This is the moving part of a small robot's battery switch, worked by a fingertip; 5,000 a year. It turns on a 2 mm rivet, under a flat plastic face, and a 6.4 mm wave washer presses it there with 55 N. From the rivet, with x toward the side wall and y toward the open back, the wall stands from x 7.4 to 8.6 and is notched to 1.2 mm below the face.

When on, the lever points through the notch, 10 degrees from x toward y; when off, it has turned 90 degrees further toward y. Both stops lie 2.25 mm from its centre line. A sprung contact tongue, 2.6 mm wide, lies on the same face and ends at x −3.7, y −4.0. It must be lifted 0.3 mm when on and left free when off. The current is 0.5 A, and 2.3 A for a moment. The lever may reach 20 mm from the rivet.

Lift and contact can come from the blade's own thickness, so I stamp it from 0.3 mm spring steel and plate it with nickel. Steel this thin stays flat under the washer and springs back from a careless finger.

A 6.4 mm eye with a 2.1 mm hole matches the washer. The lever is 4.5 mm wide, which brings its edges to the stops, and 17.6 mm long, so about 9 mm stands outside the wall for the finger. The washer's friction gives an estimated 60 N mm, or 60 / 17.6 = 3.4 N at the tip: enough to stay put, and easy to move.

The knife is a tail 3 mm wide that reaches 6 mm from the rivet, at 222 degrees to the lever. In the on position it lies under the tongue's end. A quarter turn swings it well clear. Its corners are rounded by 0.8 mm so that it enters smoothly.

Eye and knife stay flat. The lever slopes down 6 degrees from a bend beside the eye, and still clears the bottom of the notch.

CAD program (build123d, mm):

```python
"""Switch blade. Eye and knife lie flat, and the lever slopes down."""

import math
from build123d import *

STRIP_T = 0.3
EYE_D = 6.4
EYE_HOLE = 2.1
BLADE_LONG = 17.6
BLADE_W = 4.5
BLADE_KNEE, BLADE_DROOP, BLADE_BEND_R = 3.8, 6, 2  # the lever is bent down beside its eye
BLADE_TAIL = 6
BLADE_TAIL_W = 3
BLADE_TAIL_R = 0.8
BLADE_TAIL_TURN = 222


def on_circle(sketch, diameter):
    """The corners where arms leave an eye."""
    return sketch.vertices().filter_by(lambda v: abs(math.hypot(v.X, v.Y) - diameter / 2) < 0.001 and abs(v.Y) > 0.001)


def blade_outline():
    """The switch blade in the flat: the lever points along +x, and its tail is the knife."""
    with BuildSketch() as outline:
        Circle(EYE_D / 2)
        SlotCenterPoint(((BLADE_LONG - BLADE_W / 2) / 2, 0), (BLADE_LONG - BLADE_W / 2, 0), BLADE_W)
        with PolarLocations(BLADE_TAIL / 2, 1, BLADE_TAIL_TURN):
            RectangleRounded(BLADE_TAIL, BLADE_TAIL_W, BLADE_TAIL_R)
        fillet(on_circle(outline, EYE_D), 0.8)
        Circle(EYE_HOLE / 2, mode=Mode.SUBTRACT)
    return outline.sketch


BLADE_ALLOWANCE = math.radians(BLADE_DROOP) * (BLADE_BEND_R + STRIP_T / 2)

knee = Axis((BLADE_KNEE, 0, -BLADE_BEND_R), (0, 1, 0))
with BuildPart() as lever:
    extrude(Pos(-BLADE_ALLOWANCE, 0) * blade_outline(), amount=STRIP_T)
    split(bisect_by=Plane.YZ.offset(BLADE_KNEE))
with BuildPart() as blade:
    extrude(blade_outline(), amount=STRIP_T)
    split(bisect_by=Plane.YZ.offset(BLADE_KNEE), keep=Keep.BOTTOM)
    revolve(blade.faces().sort_by(Axis.X)[-1], knee, BLADE_DROOP)
    add(lever.part.rotate(knee, BLADE_DROOP))

result = blade.part
```
